When a cubicle's door linkage is raised, the circuit breaker inside must refuse to close. An upright rod carries that command from a rocker on the cabinet's roof down into the mechanism. Heights are in mm above the mounting face, with the rod lowered.

- Roof bush: bore 5.1, from 360 to 390. The rod is put in from above.
- Rocker: lifts the rod by 10, through a 3 mm cross pin at 415. The pin also holds a sleeve of 5.1 bore, from 390 to 419.
- Blocking collar: tapped M5, 6 thick, top face at 263. The fitter sets its height and locks it with a nut 4.7 high underneath.
- Microswitch: the rod's lower end holds its plunger down at 236.
- The closing plate's edge is 5.5 from the rod's axis.

Raised, the collar stops the closing plate, which presses on it with 55 N, 5.5 off the axis. Indoor air, some condensation. 1,000 a year.

The rod only has to lift, block and press a switch, so it is a 202 mm length of 5 mm bright rod. That diameter slides in the 5.1 mm bush and passes the closing plate's edge with 3 mm to spare. Nothing on it is thicker, so it drops in from above and the collar goes on afterwards.

The lower 32 mm are threaded M5. The thread covers the collar and its nut and runs 5 mm above the collar's top face, which leaves room to set the height.

The blocking force bends the rod at the thread: 55 N x 5.5 mm on a 4 mm root is about 48 MPa. At the cross hole 5.7 mm² of steel remain, and 55 N pulls there with only 10 MPa. Free-cutting steel is ample, and it threads cleanly.

The cross hole is reamed to 2.98 mm, so the 3 mm pin is a press fit. Both ends are chamfered 0.6 mm. Zinc keeps rust out of the bush.

CAD program (FreeCAD, mm):

```python
"""Interlock rod. Its origin is the cross pin, level with the rocker."""

import FreeCAD as App
import Part
from FreeCAD import Vector


DOWEL_FIT = 0.02  # the hole for the hard cross pin is so much under the pin's size
BUTTON_Z = 292
ROCKER = Vector(694, 415, 0)
LOCK_TOP = 438
LOCK_D = 5
LOCK_LIFT = 10
LOCK_PIN_D = 3
HALF_FLAT = 5
RELEASE_ARM = 24
CLOSING_SHAFT = Vector(742, BUTTON_Z - RELEASE_ARM, 0)
LOCK_COLLAR_Z = CLOSING_SHAFT.y + HALF_FLAT - LOCK_LIFT
LOCK_TIP = LOCK_COLLAR_Z - 27 - ROCKER.y


def cross_hole(part, d, z, reach=20):
    return part.cut(Part.makeCylinder(d / 2, 2 * reach, Vector(0, -reach, z), Vector(0, 1, 0)))


def lead_in(part, size):
    """Chamfers the outer rim at the ends of a turned piece."""
    rims = [e for e in part.Edges if isinstance(e.Curve, Part.Circle)]
    return part.makeChamfer(size, rims)


rod = Part.makeCylinder(LOCK_D / 2, LOCK_TOP - ROCKER.y - LOCK_TIP, Vector(0, 0, LOCK_TIP))
rod = lead_in(rod, 0.6)
rod = cross_hole(rod, LOCK_PIN_D - DOWEL_FIT, 0)

result = rod
Part.show(result)
```
